Behind a grille at the tail of a robot's body, this part holds a 60 x 60 x 15 mm fan (57 mm bore, M4 screws 50 mm apart) and a square 52 mm loudspeaker (46 mm basket, M3 screws 42 mm apart), both centred 80 mm above the deck it stands on, the fan 40 mm to the right of the middle and the loudspeaker 40 mm to the left. The deck has M3 threads at x 175, y ±40 from the body's middle, the outer shell's inside curves in to x 217.5 at the fan's upper outer corner, and a gutter passes 125 mm above the deck. The two units weigh 150 g together and shake a little, their screws go in from the tail before the shell is on, and 2,000 are needed a year.

One flat face for both units and a foot for two screws make an angle, laser-cut from 2 mm mild steel and bent once. Moulding it would need a tool for a part that nobody sees.

The upright face lies at x 195. The fan behind the grille then ends at x 210, 7.5 mm from the shell at its nearest corner. The face is 156 mm wide, which leaves 8 mm beside the fan, and it ends 116 mm above the deck, under the gutter. The foot runs 30 mm inward, away from the shell, with 3.4 mm holes over the deck's threads.

Openings of 57 and 48 mm match the fan's bore and leave 1 mm round the loudspeaker's basket. The sheet is thin for threads that have to hold against shaking, and no one can reach a loose nut behind it, so the mounting holes take clinch nuts: 5.4 mm holes for M4 and 4.2 mm for M3. The screws of both units then go in from the tail.

The part in build123d (millimetres):

```python
"""Vent bracket. Stands behind the grille, with the fan on the right and the loudspeaker on the left."""

from build123d import *

CLEAR = {2: 2.4, 3: 3.4, 4: 4.5, 5: 5.5, 6: 6.6}  # clearance holes, ISO 273
CLINCH_HOLE = {3: 4.2, 4: 5.4, 5: 6.4, 6: 8.7}  # self-clinching nuts, wherever a sheet is thinner than its screw
GRILLE_Z = 309
SHEET = 2
DECK_T = 3
DECK_Z = 226
VENT_X, VENT_W, VENT_TOP, VENT_FOOT, VENT_Y = 195, 156, 345, 30, 40  # bracket for fan and loudspeaker
FAN_BORE = 57
FAN_SCREWS = 50
SPEAKER_CUT = 48
SPEAKER_SCREWS = 42


def both(*points):
    """The points, and their images on the other side of the robot."""
    return [(x, side * y) for x, y in points for side in (-1, 1)]


VENT_SPOTS = both((VENT_X - VENT_FOOT + 10, VENT_Y))


def strip(plane, thickness, *points):
    """The section of a bent strip, whose middle runs through the points."""
    with BuildSketch(plane) as section:
        with BuildLine():
            FilletPolyline(*points, radius=1.5 * thickness)
        trace(line_width=thickness)
    return section.sketch


foot, z = DECK_Z + DECK_T, GRILLE_Z - DECK_Z - DECK_T
with BuildPart() as bracket:
    extrude(strip(Plane.XZ, SHEET, (VENT_X - VENT_FOOT, SHEET / 2), (VENT_X - SHEET / 2, SHEET / 2), (VENT_X - SHEET / 2, VENT_TOP - foot)), VENT_W / 2, both=True)
    fillet(bracket.edges().filter_by(Axis.Z).group_by(Axis.X)[0] + bracket.edges().filter_by(Axis.X).group_by(Axis.Z)[-1], 3)
    with Locations(*VENT_SPOTS):
        Cylinder(CLEAR[3] / 2, 4 * SHEET, mode=Mode.SUBTRACT)
    with BuildSketch(Plane.YZ.offset(VENT_X)):
        for y, opening, pitch, d in ((VENT_Y, FAN_BORE, FAN_SCREWS, CLINCH_HOLE[4]), (-VENT_Y, SPEAKER_CUT, SPEAKER_SCREWS, CLINCH_HOLE[3])):
            with Locations((y, z)):
                Circle(opening / 2)
                with GridLocations(pitch, pitch, 2, 2):
                    Circle(d / 2)
    extrude(amount=-SHEET, mode=Mode.SUBTRACT)

result = bracket.part
```
